Side wall wanted for the equipment box at the rear of a lifting machine; it also helps to hang the counterweights. Datum: front edge and top face of the deck that the wall stands on. The deck runs back 320 mm. The box's front wall stands 275 back, its rear ends 640 back, and its side is 207 high. The wall is welded to the box's floor, front and back.

Two round bars, 25.4 mm, cross the machine through both side walls. One lies 175 back and 120 up, the other 455 back and 160 below the deck. About 260 kg of plates hang on them outside each wall. Three quarters of that comes on the lower bar, which only these walls hold. The plates lie flat against the wall from its front edge on. It stands outdoors and gets scraped when plates are changed. 80 a year.

The lower bar decides the outline. It hangs 160 mm under the deck with nothing else to hold it, so the wall grows a tongue behind the deck. The tongue's lower edge is 195 mm below the datum, which leaves 22 mm of metal under the bar's hole. Its sides slope back to the box with 25 mm corners.

The plate is S235, 6.35 mm thick, laser-cut flat with no folds. The lower bar brings about 1.9 kN, or 1,900 / (25.4 × 6.35) = 12 MPa in the hole, so mild steel is enough. Both holes are 26.2 mm, which leaves the bars free after zinc coating.

Ahead of the box the wall runs on to the deck's front edge, so that the hanging plates have a flat face behind them over that length. Hot-dip zinc suits a face that is scraped. The box is dipped whole after welding, since zinc already on the plates would spoil the welds and give off harmful fumes.

The model, in CadQuery:

```python
"""Box side. x runs rearward and y up; the deck's front edge lies at x = 530, and its top face at y = 404.7."""

import cadquery as cq

T6 = 6.35
T13 = 12.7
DECK_Z, DECK_Y = 392, (530, 850)
BALLAST_Z = DECK_Z + T13
BALLAST_BARS = ((705, 525), (985, 245))
BALLAST_HOLE = 26.2
BOX_BACK = 1170
BOX_TOP = 612

# corners (x, y, r), rounded by r
CORNERS = (
    (DECK_Y[0], BALLAST_Z, 5),
    (900, BALLAST_Z, 30),
    (950, 210, 25),
    (1020, 210, 25),
    (BOX_BACK, BALLAST_Z - 10, 3),
    (BOX_BACK, BOX_TOP, 3),
    (DECK_Y[0], BOX_TOP, 10),
)

part = (
    cq.Workplane("XY")
    .polyline([(x, y) for x, y, r in CORNERS])
    .close()
    .pushPoints(BALLAST_BARS)
    .circle(BALLAST_HOLE / 2)
    .extrude(T6)
)
for x, y, r in CORNERS:
    part = part.edges(cq.selectors.NearestToPointSelector((x, y, T6 / 2))).fillet(r)

result = part
```
